A round work lamp sits in the middle of a robot's palm. This piece holds its circuit board and the ring that carries the lens. Heights are from the palm's face.

- Board: Ø54 x 1.6, with six LEDs on its upper side, drawing up to 1.25 W. It should lie against metal, to cool.
- Lens ring: screws on from outside, thread 58 x 1, down to the palm's face. The lens's underside is at 5.7.
- Three M3 screws on a 46 mm circle, at 60°, 180° and 300°, hold board and lamp to the palm together.
- A 4 mm wire sleeve comes up at -38° on the same circle.
- The claw moves quickly, so the lamp must not work loose.
- 100 a year.

The lens ring's thread and the board's rim are concentric, which makes this a shallow turned cup in 6061. The aluminium spreads the LEDs' heat into the palm.

The floor is 1.5 mm thick and flat, and the board lies directly on it. The three M3 screws go through board and floor, so one set of screws clamps everything and the cup needs no fastening of its own.

The wall stands 4.5 mm high, threaded 58 x 1 over its whole outside, and stops 1.2 mm short of the lens. At 1.8 mm thick it keeps about 1.2 mm under the thread and leaves 0.2 mm round the board. The only other feature is a 4.5 mm hole for the wire sleeve.

CAD program (CadQuery, mm):

```python
"""Lamp cup."""

import math
import cadquery as cq

CLEAR = {2.5: 2.9, 3: 3.4, 4: 4.5, 5: 5.5, 6: 6.6}
BREAK = 0.3
PALM_PCD = 46
LAMP_WAY = 4.5
LAMP_WAY_ANGLE = -38
LAMP_THREAD = 58
LAMP_FLOOR = 1.5
LAMP_CUP_H = 4.5
FINGERS = 3


def polar(radius, angle, centre=(0, 0)):
    return centre[0] + radius * math.cos(math.radians(angle)), centre[1] + radius * math.sin(math.radians(angle))


def circle_of(pcd, count, first=0):
    return [polar(pcd / 2, first + 360 * k / count) for k in range(count)]


POSTS = circle_of(PALM_PCD, FINGERS, 180 / FINGERS)
LAMP_WAY_AT = polar(PALM_PCD / 2, LAMP_WAY_ANGLE)

r = LAMP_THREAD / 2
cup = (
    cq.Workplane("XY")
    .circle(r)
    .extrude(LAMP_CUP_H)
    .faces(">Z")
    .workplane()
    .circle(r - 1.8)
    .cutBlind(LAMP_FLOOR - LAMP_CUP_H)
    .faces("<Z or >Z")
    .edges()
    .chamfer(BREAK)
)
for d, points in ((CLEAR[3], POSTS), (LAMP_WAY, [LAMP_WAY_AT])):
    cup = cup.cut(cq.Workplane("XY").pushPoints(points).circle(d / 2).extrude(LAMP_FLOOR))

result = cup
```
